At the front of a telescopic spraying boom, the last tube (100 mm high, 60 wide) must carry a rotary actuator with the spray head. Heights here are from the tube's axis. The actuator's axis is 150 mm up; its base is 145 mm across, with four M12 threads on a 110 mm circle, at 45°. Head, hose and jet bend the joint with 1.6 kN·m. Two 8 mm gussets on the tube's top, 18 mm either side of centre, are welded to the joint's back up to 215 up. A cylinder's end screw behind the joint, 185 up, is tightened from the front before the actuator goes on. The side cover's inner faces stand 143.5 mm off centre, with M6 screws at 40 and 65 up; a top cover lies at 288 up, with M6 screws 18 mm either side. A hose hanger's M10 stem enters from below, 140 mm to the left and 52 down. 25 a year, in concrete spray.

Seven neighbours meet in one plane, so one plate takes them all. It is laser-cut from S355 and welded across the tube's end.

The edges set its thickness. Cover screws and hose hanger thread into them, and 20 mm leaves 5 mm of steel on each side of the M10 hole. With the gussets it is ample for the actuator: 1.6 kN·m over bolts 78 mm apart pulls each of two with 10.3 kN, 21 mm from a gusset's middle, and bends even a strip 40 mm wide at only 81 MPa. Without them the moment would bend the plate over the tube's 60 mm width at 400 MPa, above the 345 MPa at which S355 of this thickness yields.

The outline follows its users. It widens to 143.5 mm each side for the cover, narrows to 80 round the actuator's base, and tapers to 32 under the top cover. An ear at lower left reaches the hanger.

Four 13.5 mm holes let the actuator's screws come from behind. A 40 mm hole at 185 up passes the wrench for the cylinder's screw; a second opens into the tube.

The model, in CadQuery:

```python
"""Tip plate. x = 0 is the tube's end, with x forward and y to the left; the tube's axis is at z = 150."""

import math
import cadquery as cq

PITCH = {4: 0.7, 5: 0.8, 6: 1, 8: 1.25, 10: 1.5, 12: 1.75, 16: 2, 20: 2.5}
CLEAR = {4: 4.5, 5: 5.5, 6: 6.6, 8: 9, 10: 11, 12: 13.5, 16: 17.5, 20: 22}
SIDES = (-1, 1)  # right, left
TUBE_Z = 150
COLLAR_T = 20
TUBES = [(160, 120, 1210), (140, 100, 1370), (120, 80, 1450), (100, 60, 1550)]  # height, width, length
TELE_AT = [(-71, 285), (71, 285), (0, 335)]
COVER_T = 2
COVER_STEP = 10.5
COVER_HALF = 114
COVER_BOLT_Z = (190, 215)
HANGER = (140, 10)
HANGER_EAR = (156, 98, 128)
HANGER_STUD = 15
TIP_COVER = (4165, 4445, 105, 310, 440, 40)  # from, to, half width, lower edge, top, half roof
ROLL_Z = 300
ROLL_BOLTS = 110


def blind_thread(d, mouth, way, depth):
    """A tapped hole, with the tap drill running on by two pitches."""
    plane = cq.Plane(origin=mouth, xDir=(1, 0, 0), normal=way)
    drill = round(d - PITCH[d], 1)
    thread = cq.Workplane(plane).circle(d / 2).extrude(depth)
    return thread.union(cq.Workplane(plane).circle(drill / 2).extrude(depth + 2 * PITCH[d]))


def polar(r, angle, centre=(0, 0)):
    return centre[0] + r * math.cos(math.radians(angle)), centre[1] + r * math.sin(math.radians(angle))


def circle_of(d, count, start=0, centre=(0, 0)):
    return [polar(d / 2, start + 360 * k / count, centre) for k in range(count)]


def inside(k):
    """Half the inner width of cover k."""
    return COVER_HALF + k * COVER_STEP - COVER_T


ROLL_HOLES = circle_of(ROLL_BOLTS, 4, 45, (0, ROLL_Z))
TIP_BOLTS_Y = (-18, 18)

top = TIP_COVER[4] - COVER_T
half = [(50, 80), (inside(3), 160), (inside(3), 255), (80, 280), (80, 380), (32, top)]
plate = (
    cq.Workplane("YZ")
    .polyline(half + [(-y, z) for y, z in half[::-1]])
    .close()
    .extrude(COLLAR_T)
    .edges("|X and (not <Z) and (not >Z)")
    .fillet(10)
    .edges("|X and <Z")
    .fillet(15)
    .edges("|X and >Z")
    .fillet(4)
)

root = TUBES[3][1] / 2
ear_end, ear_low, ear_high = HANGER_EAR
hanger_ear = (
    cq.Workplane("YZ")
    .moveTo((root + ear_end) / 2, (ear_low + ear_high) / 2)
    .rect(ear_end - root, ear_high - ear_low)
    .extrude(COLLAR_T)
)
plate = plate.union(hanger_ear)

plate = plate.cut(cq.Workplane("YZ").pushPoints(ROLL_HOLES).circle(CLEAR[12] / 2).extrude(COLLAR_T))
plate = plate.cut(cq.Workplane("YZ").pushPoints([TELE_AT[2], (0, TUBE_Z)]).circle(40 / 2).extrude(COLLAR_T))

for s in SIDES:
    for z in COVER_BOLT_Z:
        plate = plate.cut(blind_thread(6, (COLLAR_T / 2, s * inside(3), z), (0, -s, 0), 12))
plate = plate.cut(blind_thread(10, (COLLAR_T / 2, HANGER[0], HANGER_EAR[1]), (0, 0, 1), HANGER_STUD + 1))
for y in TIP_BOLTS_Y:
    plate = plate.cut(blind_thread(6, (COLLAR_T / 2, y, top), (0, 0, -1), 12))

result = plate
```
